- Keeps the eye of a gas spring out at the end of its pin, against a circlip, so that the spring doesn't rub on the plate beside it.
- Pin: blackened steel, 9.97 mm diameter, a sliding fit in the plate, held by its head behind the plate and by the circlip.
- Gap between plate and eye: 9.56 mm. The eye is 20 mm across and turns on the pin as the chair's back reclines.
- It sees only side pushes, no spring force.
- Rain and disinfectant. The depot must be able to slip it off once the circlip is out.
- Four per chair, 600 a year.

This is a plain ring, so I turn it from aluminium bar and part it off. Side pushes alone ask for no steel. Bare aluminium would corrode against the steel pin in rain and disinfectant, and could stick there, so the ring is anodised after turning, bore and all.

Its length is 9.46 mm, 0.1 short of the gap, so the eye can hardly shift but is never pinched between plate and circlip. The bore is 10.1 mm, which slides over the pin by hand with 0.13 mm of play.

At 16 mm outside, the wall is 2.95 mm. The ring stays within the 20 mm eye, so nothing stands out to catch a sleeve, and its face is still broad enough not to dig into the eye. Both outer edges have 0.3 mm chamfers. The two ends are alike, so it can't be fitted the wrong way round.

The part in CadQuery (millimetres):

```python
"""Strut spacer."""

import cadquery as cq

PLATE_12 = 12.7
PLATE_16 = 15.88
FRAME_Y = 244
FRAME_T = 20
FRAME_OUT = FRAME_Y + FRAME_T
CARRIER_Y = FRAME_OUT - PLATE_16
STRUT_EYE = (20, 10)
STRUT_PIN_D = 10
STRUT_PIN_HEAD = (16, 2.5)
POST_Y = 206.3
POST_OUT = POST_Y + PLATE_12

STRUT_Y = (POST_OUT + CARRIER_Y) / 2
STRUT_ROOM = STRUT_Y - POST_OUT - STRUT_EYE[1] / 2

result = (
    cq.Workplane("XY")
    .circle(STRUT_PIN_HEAD[0] / 2)
    .extrude(STRUT_ROOM - 0.1)
    .edges("%CIRCLE")
    .chamfer(0.3)
    .faces(">Z")
    .workplane()
    .hole(STRUT_PIN_D + 0.1)
)
```
